Design the shaft for a 3,000 rpm servo motor. It delivers 38 Nm at peak and takes 700 N radially at the middle of its output end, plus 200 N of thrust either way. Gear oil splashes that end.

Positions in mm, rearward from the mounting face:
- -50 to 0: output end, 24 diameter; key 8x7x40 centred at -26.5, 27 over shaft and key; M8 end hole.
- 2 to 12: seal for a 35 shaft.
- 17 to 34: 6207 bearing, 35 bore, inner ring 46.8 outside. It locates the shaft both ways, and is in its flange before the shaft enters from behind.
- 64 to 200: rotor core, plain 40 bore, 120 long, between two 8 long aluminium rings, 39.95 bore.
- 205 to 220: 6205 bearing, 25 bore, inner ring 33.6 outside.
- From 239: encoder hub, 20 outside, 12 blind bore 15 deep, central M4 screw.

Yearly need: 4,000.

Bearings, seal and rotor need one axis, so I turn the shaft from C45 bar and grind their seats between centres, on the 60° mouths of the end holes. C45 lets the track be induction hardened against lip wear.

The track is 34.85 mm, so the front bearing reaches its 35.01 mm seat without touching it. A 44 mm collar stops the inner ring behind; a circlip holds it in front. Behind the collar the diameters step down, so rings, core and rear bearing go on from the rear.

The core is shrunk 0.04 mm tight on a 40.04 mm seat, without a key. At 0.1 friction, 38 Nm needs only 38,000/(20 × π × 40 × 120 × 0.1) = 1.3 MPa of grip.

At the keyway, a 16 mm round less the M8 hole sees 16 × 38,000 × 16/(π(16⁴ − 8⁴)), about 50 MPa. The encoder stub is 14 mm long, so the hub seats before its bore bottoms.

CAD program (FreeCAD, mm):

```python
"""Shaft."""

from math import pi, tan
import FreeCAD as App
import Part
from FreeCAD import Vector

FLANGE_T = 15
BODY_L = 207
SEAT_DEPTH = 150
REAR_Z = FLANGE_T + BODY_L
TRACK_D = 34.85
FRONT_BEARING, REAR_BEARING = (35, 46.8, 72, 17), (25, 33.6, 52, 15)
FRONT_BEARING_Z = 17
FRONT_SHOULDER_Z = FRONT_BEARING_Z + FRONT_BEARING[3]
SHAFT_CLIP_D = 33
SHAFT_GROOVE_W = 1.6
BULKHEAD_Z = 1
SPRING_GAP = 3
REAR_BEARING_Z = REAR_Z + BULKHEAD_Z - SPRING_GAP - REAR_BEARING[3]
BOSS_Z = 17
STACK_L = 120
STACK_Z = REAR_Z - SEAT_DEPTH
ROTOR_BORE = 40
BALANCE_T = 8
COLLAR_Z, ROTOR_END_Z = STACK_Z - BALANCE_T, STACK_Z + STACK_L + BALANCE_T
ENCODER_Z = REAR_Z + BOSS_Z
ENCODER_HUB_D = 20
STUB_D = 12
STUB_L = 14
SHAFT_D, SHAFT_L = 24, 50
KEY, KEY_Z, KEY_TIGHT = (8, 7, 40, 4), -26.5, 0.03  # keyways are P9
RELIEF_W, RELIEF_DEPTH, SHAFT_CHAMFER = 2, 0.2, 0.8
SHAFT_STEPS = [  # diameter, from, to; the bearing seats are k5, the rotor seat is 0.04 tight
    (SHAFT_D, -SHAFT_L, 0),
    (TRACK_D, 0, FRONT_BEARING_Z),
    (FRONT_BEARING[0] + 0.01, FRONT_BEARING_Z, FRONT_SHOULDER_Z),
    (44, FRONT_SHOULDER_Z, COLLAR_Z),
    (ROTOR_BORE + 0.04, COLLAR_Z, ROTOR_END_Z + 1),
    (31, ROTOR_END_Z + 1, REAR_BEARING_Z),
    (REAR_BEARING[0] + 0.01, REAR_BEARING_Z, REAR_BEARING_Z + REAR_BEARING[3] + 1),
    (ENCODER_HUB_D, REAR_BEARING_Z + REAR_BEARING[3] + 1, ENCODER_Z),
    (STUB_D - 0.01, ENCODER_Z, ENCODER_Z + STUB_L),
]
FRONT_JOURNALS = SHAFT_STEPS[:3:2]
REAR_JOURNALS = SHAFT_STEPS[4::2]
PITCH = {3: 0.5, 4: 0.7, 5: 0.8, 8: 1.25}
TAPPED = {3: (8, 9), 4: (11, 13), 8: (20, 24)}
CORE_D = {d: round(d - p + 0.01, 1) for d, p in PITCH.items()}
CENTRE_D = {4: 5.5, 8: 9.5}


def section(*points):
    """A half section through (radius, z) points, to be revolved about z."""
    corners = [Vector(r, 0, z) for r, z in points]
    return Part.Face(Part.makePolygon(corners + corners[:1]))


def tapped_hole(d):
    """A blind tapped hole that runs down from z = 0."""
    (thread, drilled), r = TAPPED[d], CORE_D[d] / 2
    profile = section((0, 0), (d / 2, 0), (d / 2, -thread), (r, -thread), (r, -drilled), (0, -drilled - 0.6 * r))
    return profile.revolve(Vector(0, 0, 0), Vector(0, 0, 1), 360)


def make_key(width, height, length):
    """Along z, its underside on y = 0."""
    r, z = width / 2, (length - width) / 2
    outline = Part.Wire([
        Part.LineSegment(Vector(r, 0, -z), Vector(r, 0, z)).toShape(),
        Part.Arc(Vector(r, 0, z), Vector(0, 0, z + r), Vector(-r, 0, z)).toShape(),
        Part.LineSegment(Vector(-r, 0, z), Vector(-r, 0, -z)).toShape(),
        Part.Arc(Vector(-r, 0, -z), Vector(0, 0, -z - r), Vector(r, 0, -z)).toShape(),
    ])
    return Part.Face(outline).extrude(Vector(0, height, 0))


c, end = SHAFT_CHAMFER, ENCODER_Z + STUB_L
outline = [(0, -SHAFT_L)]
for d, z0, z1 in SHAFT_STEPS:
    front, rear, r = c * (z0 < COLLAR_Z), c * (z1 >= COLLAR_Z), d / 2
    foot = TRACK_D / 2 if z0 == FRONT_BEARING_Z else r - front  # the bearing's seat rises gently from the track
    outline += [(foot, z0), (r, z0 + front), (r, z1 - rear), (r - rear, z1)]
outline.append((0, end))
shaft = section(*dict.fromkeys(outline)).revolve(Vector(0, 0, 0), Vector(0, 0, 1), 360)

grooves = [(d - 2 * RELIEF_DEPTH, z - RELIEF_W, z) for d, _, z in FRONT_JOURNALS]
grooves += [(d - 2 * RELIEF_DEPTH, z, z + RELIEF_W) for d, z, _ in REAR_JOURNALS]
for d, z0, z1 in grooves + [(SHAFT_CLIP_D, FRONT_BEARING_Z - SHAFT_GROOVE_W, FRONT_BEARING_Z)]:
    ring = section((d / 2, z0), (d, z0), (d, z1), (d / 2, z1))
    shaft = shaft.cut(ring.revolve(Vector(0, 0, 0), Vector(0, 0, 1), 360))

key = make_key(KEY[0] - KEY_TIGHT, *KEY[1:3])
shaft = shaft.cut(key.translated(Vector(0, SHAFT_D / 2 - KEY[3], KEY_Z)))

for d, face in (
    (8, App.Placement(Vector(0, 0, -SHAFT_L), App.Rotation(Vector(1, 0, 0), 180))),
    (4, App.Placement(Vector(0, 0, end), App.Rotation())),
):
    shaft = shaft.cut(tapped_hole(d).transformed(face.toMatrix()))
    centre = section((0, 0), (CENTRE_D[d] / 2, 0), (0, -CENTRE_D[d] / 2 / tan(pi / 6)))
    centre = centre.revolve(Vector(0, 0, 0), Vector(0, 0, 1), 360)
    shaft = shaft.cut(centre.transformed(face.toMatrix()))

result = shaft.removeSplitter()
Part.show(result)
```
